The arm that holds up to 300 kg of glass is bolted to the front of a lift carriage, and comes off for transport or repair. We need the plate on the carriage that receives it.

The arm's foot is a steel plate 168 mm wide, 165 mm high and 10 mm thick, with four holes for M10 screws, 136 mm apart across and 125 mm apart in height, centred on it. It seats in the plane of the carriage rails' front faces. The rails are steel, 40 mm deep, with 260 mm between them. From behind, two 8 mm steel cheeks that carry the guide rollers meet the plate, their middles 88 mm either side of the centre.

With the mast folded low, the glass presses the foot's upper edge in and pulls on the lower two screws with about 5.6 kN each. The lift's actuator runs behind, so no spanner gets in there. Outdoor machine, 60 a year.

Nuts can't be reached from behind, so the plate itself has to hold the threads. That sets its thickness: 10 mm gives an M10 screw one diameter of grip. I choose S355 for the strength of those threads, since 5.6 kN pulls on each of the lower two.

The plate is 260 mm wide and fills the space between the rails, so both its edges are welded to them. It is 195 mm high, 15 mm more than the arm's foot above and below, which leaves the foot wholly supported. It lies flush with the rails' front faces.

The screws stand 68 mm from the middle and the cheeks 88 mm. Each pull therefore has only 20 mm to travel through the plate before a cheek takes it back to the rollers.

It is laser-cut, then tapped in four places. There are no folds and no other holes.

The model, in FreeCAD:

```python
"""Carriage plate. x runs across from its middle, y up from the carriage's lower end, which lies 70 mm below the plate's lower edge."""

import FreeCAD as App
import Part
from FreeCAD import Vector

RAIL = (50, 40, 2.5)
RAIL_Y = 150
RAIL_IN = RAIL_Y - RAIL[1] / 2
MOUNT_T, MOUNT_U, FOOT_BOLTS = 10, (70, 265), tuple((y, u) for y in (-68, 68) for u in (105, 230))


def plain_plate(shape, t, *bores):
    """A flat piece with holes (d, centre, ...)."""
    plate = shape.translated(Vector(0, 0, -t / 2)).extrude(Vector(0, 0, t))
    for d, *centres in bores:
        plate = plate.cut([Part.makeCylinder(d / 2, t + 2, Vector(x, y, -t / 2 - 1)) for x, y in centres])
    return plate


corners = [(-RAIL_IN, MOUNT_U[0]), (RAIL_IN, MOUNT_U[0]), (RAIL_IN, MOUNT_U[1]), (-RAIL_IN, MOUNT_U[1])]
shape = Part.Face(Part.makePolygon([Vector(x, y, 0) for x, y in corners + corners[:1]]))

result = plain_plate(shape, MOUNT_T, (10, *FOOT_BOLTS))
Part.show(result)
```
